A 92 mm fan, which blows out through the machine's back, has to draw its air through the fins of a magnetron instead of round them. Design the piece that joins the two. Take the fan's intake face and axis as datum. The fan is 92 mm square with an 88 mm bore, and its four M4 screws stand on an 82.5 mm square; they are long enough to pass 3 mm more and still take a lock nut, 7 mm across flats. The magnetron's yoke faces the fan on the same axis, 41 mm away. Its opening is 56 mm wide and 60 mm high, and the yoke's outside is 60 x 64 mm. The anode and its fins leave about 830 mm² of the opening free. The magnetron mustn't be touched, since it runs warm and its position varies a little. The load is only air at up to 87 m³/h. We build 150 machines a year with one each.

The duct changes from nearly round to rectangular within 39 mm. At 150 a year without a mould, I have it sintered in PA12, which needs no draft and no joints.

A flange 92 mm square and 3 mm thick goes under the fan's own screws, so the duct needs no fasteners. At the fan, the passage is 86 mm square with corners of 38 mm radius. That follows the fan's bore and leaves the flange's corners free for the lock nuts.

From there the passage narrows evenly to 56 x 60 mm, the size of the yoke's opening. The walls thin from about 3 mm at the flange to about 2 mm at the other end, which makes that end 60 x 64 mm outside, flush with the yoke. It stops 2 mm short of the yoke: the gap has about 450 mm², so roughly a third of the air slips in there past the fins, but the magnetron can sit slightly off without being pushed, and its heat isn't conducted into the nylon. Still, that third misses the brief, which wants the air through the fins. The duct must become 1 mm longer, 40 mm in all: the gap then has about 220 mm² and lets in about a fifth of the air. That still clears a magnetron that sits up to 1 mm nearer; the rest can't be closed without touching it.

The model, in CadQuery:

```python
"""Air duct."""

import cadquery as cq

CLEAR = {2: 2.4, 3: 3.4, 4: 4.5, 5: 5.5}
FAN_S = 92
FAN_P = 82.5
FAN_BORE = 88.2
DUCT_FLANGE = 3
DUCT_LONG = 39


def rounded(width, height, radius, z):
    return (
        cq.Sketch()
        .rect(width, height)
        .vertices()
        .fillet(radius)
        .moved(cq.Location(cq.Vector(0, 0, z)))
    )


def funnel(grow, z):
    """The duct's square-to-outlet loft from z up, grown by the wall."""
    inlet = FAN_BORE - 2 + 2 * grow
    return (
        cq.Workplane("XY")
        .placeSketch(
            rounded(inlet, inlet, 38 + grow, z),
            rounded(56 + 2 * grow, 60 + 2 * grow, 5 + grow, DUCT_LONG),
        )
        .loft()
    )


flange = (
    cq.Workplane("XY")
    .box(FAN_S, FAN_S, DUCT_FLANGE, centered=(True, True, False))
    .edges("|Z")
    .fillet(4)
    .faces(">Z")
    .workplane(origin=(0, 0, DUCT_FLANGE))
    .rarray(FAN_P, FAN_P, 2, 2)
    .hole(CLEAR[4])
)

duct = flange.union(funnel(2, DUCT_FLANGE)).cut(funnel(0, 0))

result = duct
```
